- Job: closes the open side of a robot's upper arm over a joint's circuit board and plugs, and comes off for service.
- Arm rim: flat, and shaped like two circles 284 mm apart with their tangents. Its outer radius is at least 46.8 mm and its inner radius 42.5 mm.
- Four M3 threads in the arm, level with the rim: 66 mm from each circle's centre toward the other, 39.5 mm either side of the centre line.
- Plugs and wires rise 38 mm above the rim, within 36 mm of one centre.
- The arm swings past cups and spouts, so no sharp edges or proud screw heads.
- It carries no load from the arm. Splashes of coffee and milk are wiped off daily.
- Quantity: 100 a year.

A deep shell with four inner posts would need a mould with long cores, and 100 a year won't pay for one. I print it in PA12 powder and paint it.

The outline follows the rim at 46.5 mm radius, at least 0.3 mm inside the arm's edge, so a small mismatch doesn't show as an overhang. The wires decide the height: 43 mm outside with a 3 mm wall leaves 40 mm inside, 2 mm over the highest wire. The outer edge is rounded 17 mm, which wipes clean and slides off a cup.

Each screw has a 10 mm post running the full height. A 6 mm well sinks the head until only 3 mm of plastic lies under it. Short M3 screws then reach the arm, the heads are out of the way, and the clamping force goes straight into the rim instead of bending the shell.

Left open, the wells would fail the daily wipe: they are 34 to 38 mm deep, milk would stay in them, and each mouth has a sharp 40° lip where it cuts the rounding. So I close each with a 15 mm plug of 6.5 mm silicone cord, pushed in and cut flush with the rounding. It grips because it is 0.5 mm thicker than the well is wide; for service it is hooked out, and a new one goes in afterwards. Through a bare seam on the rim, a splash or a wet cloth's water could reach the circuit board. So a 2 mm bead of silicone sealant runs all round the outside of the seam, cut for service and renewed afterwards. It laps onto both cover and arm, as the ledge between them can be as narrow as 0.3 mm, and it is a neutral-curing kind, because the vinegary kind corrodes the board's copper.

CAD program (CadQuery, mm):

```python
"""Upper arm cover. The arm's rim is z = 0, and the cover rises from it toward -z; the circles' centres are at x = 0, where the plugs are, and x = -284."""

import cadquery as cq

CLEAR = {3: 3.4}  # clearance holes for metric screws
UPPER_ARM = 284
LARGE_D = 102
CAP_SEAT = 3
BEAM_INSET = 4
BOSS_D, BOSS_FROM_AXIS, BOSS_INSET = 10, 66, 7.5
COVER_H, COVER_ROUND, COVER_WALL = 43, 17, 3  # deep enough for the plugs and the bend of their wires


def rounds(d, spots, z, height):
    """Cylinders that rise from the level z, or sink from it if the height is negative."""
    return cq.Workplane("XY", origin=(0, 0, z)).pushPoints(spots).circle(d / 2).extrude(height)


def beam(inset, height, radius):
    """A beam from z = 0 to -height, where it is rounded; the inset is taken off the joints' radius."""
    d = LARGE_D - 2 * inset
    return (
        cq.Workplane("XY")
        .center(-UPPER_ARM / 2, 0)
        .slot2D(UPPER_ARM + d, d)
        .extrude(-height)
        .faces("<Z")
        .edges()
        .fillet(radius)
    )


half = LARGE_D / 2 - BEAM_INSET - BOSS_INSET
link_bosses = [(x, s * half) for x in (BOSS_FROM_AXIS - UPPER_ARM, -BOSS_FROM_AXIS) for s in (-1, 1)]

inset = BEAM_INSET + 0.5
cavity = beam(inset + COVER_WALL, COVER_H - COVER_WALL, COVER_ROUND - COVER_WALL).cut(
    rounds(BOSS_D, link_bosses, 0, -COVER_H)
)
cover = (
    beam(inset, COVER_H, COVER_ROUND)
    .cut(cavity)
    .cut(rounds(CLEAR[3], link_bosses, 0, -COVER_H))
    .cut(rounds(6, link_bosses, -CAP_SEAT, -COVER_H))  # wells for the screws' heads, each closed by a flush plug of 6.5 silicone cord
)

result = cover
```
